This insert passes torque from a motor shaft to a plastic pulley moulded around it.

- Shaft: 8 mm, with two flats 6 mm apart. The flats are 9.5 mm long, from a shoulder to the shaft's end.
- A screw and a 12 mm washer clamp the insert against the shoulder, so it must stand proud of the shaft's end.
- The pulley leaves room for an insert up to 22 mm across and 12 mm long.
- 5 N m at peak, reversing, under chlorinated pool water.
- 12,000 a year.

The flats settle the material. Each is 5.3 mm wide, and torque loads only one half of it: 5 N m over a 3.5 mm lever is 1,400 N on 25 mm², a mean of 56 MPa and about twice that at the edge. That is too much for the pulley's plastic, but easy for stainless steel.

Outside, the load must drop to what plastic bears. A hexagon of 17 mm across flats and 10 mm length spreads it over six sides, at about 9 MPa on the loaded halves.

The section is the same from end to end, so it can be pressed from powder round a core rod and sintered, with no machining of the flats. The corners have a 2 mm radius to spare the plastic. The bore has 0.03 mm of play per side, and the length leaves 0.5 mm beyond the shaft for the washer to clamp.

The part in build123d (millimetres):

```python
"""Pulley hub. It takes the torque from the flats of the shaft, and passes it to the pulley by its six sides."""

import math
from build123d import *

HUB_FLATS = 17
HUB_LENGTH = 10
SHAFT_D = 8
SHAFT_FLAT = 3
CUT = Mode.SUBTRACT


def tan(degrees):
    return math.tan(math.radians(degrees))


def polar(r, degrees):
    return r * math.cos(math.radians(degrees)), r * math.sin(math.radians(degrees))


def rect(wide, high, r=0, at=(0, 0)):
    return [(at[0] + sx * wide / 2, at[1] + sy * high / 2, r) for sx, sy in ((1, -1), (1, 1), (-1, 1), (-1, -1))]


def outline(corners, inset=0, z=0):
    """A sketch from its corners (x, y, radius), with every side moved inward by inset."""
    spots = [Vector(c[0], c[1], z) for c in corners]
    hand = math.copysign(1, sum(a.cross(b).Z for a, b in zip(spots, spots[1:] + spots[:1])))
    turns = []
    for k, spot in enumerate(spots):
        a, b = (spot - spots[k - 1]).normalized(), (spots[(k + 1) % len(spots)] - spot).normalized()
        spot += Vector(-a.Y - b.Y, a.X + b.X) * (hand * inset / (1 + a.dot(b)))
        bend = math.atan2(a.cross(b).Z, a.dot(b))
        r = max(corners[k][2] - inset * math.copysign(1, bend * hand), 0.2) if corners[k][2:] and corners[k][2] else 0
        leg = r * math.tan(abs(bend) / 2)
        turns.append((spot - a * leg, spot + (b - a).normalized() * (r / math.cos(bend / 2) - r) if r else None, spot + b * leg))
    edges = []
    for (start, middle, end), following in zip(turns, turns[1:] + turns[:1]):
        if middle is not None:
            edges.append(Edge.make_three_point_arc(start, middle, end))
        if (following[0] - end).length > 1e-6:
            edges.append(Edge.make_line(end, following[0]))
    return Face(Wire(edges))


def tapered(corners, z0, z1, draft=1, inset=0, edge=0):
    """The sketch extruded from z0 to z1 with draft; edge rounds its far end."""
    near, far = outline(corners, inset, z0), outline(corners, inset + abs(z1 - z0) * tan(draft), z1)
    solid = Solid.make_loft([near.outer_wire(), far.outer_wire()], ruled=True) if draft else Solid.extrude(near, (0, 0, z1 - z0))
    return solid.fillet(edge, [e for e in solid.edges() if abs(e.position_at(0.5).Z - z1) < 1e-4]) if edge > 0 else solid


def turned(section):
    """A half section (r, z, radius) revolved about Z."""
    return Solid.revolve(Plane.XZ.location * outline(section), 360, Axis.Z)


def peg(d, z0, z1, at=(0, 0), draft=0.5):
    """A round boss or core pin, d across at z0 and drafted toward z1."""
    return Pos(*at) * turned([(0, z0), (d / 2, z0), (d / 2 - abs(z1 - z0) * tan(draft), z1), (0, z1)])


def cut(*solids):
    add(list(solids), mode=CUT)


def join(*solids):
    add(list(solids))


def flatted(floor, mouth, play=0, draft=0):
    """A shaft end with two flats, or the bore for it."""
    return peg(SHAFT_D + 2 * play, floor, mouth, draft=-draft) & tapered(rect(2 * (SHAFT_FLAT + play), 20), floor, mouth, -draft)


def hexagon(flats, r):
    return [(*polar(flats / math.sqrt(3), 60 * k), r) for k in range(6)]


def hub_form():
    return tapered(hexagon(HUB_FLATS, 2), -HUB_LENGTH / 2, HUB_LENGTH / 2, 0)


with BuildPart() as hub:
    join(hub_form())
    cut(flatted(-HUB_LENGTH / 2, HUB_LENGTH / 2, 0.03))

result = hub.part
```
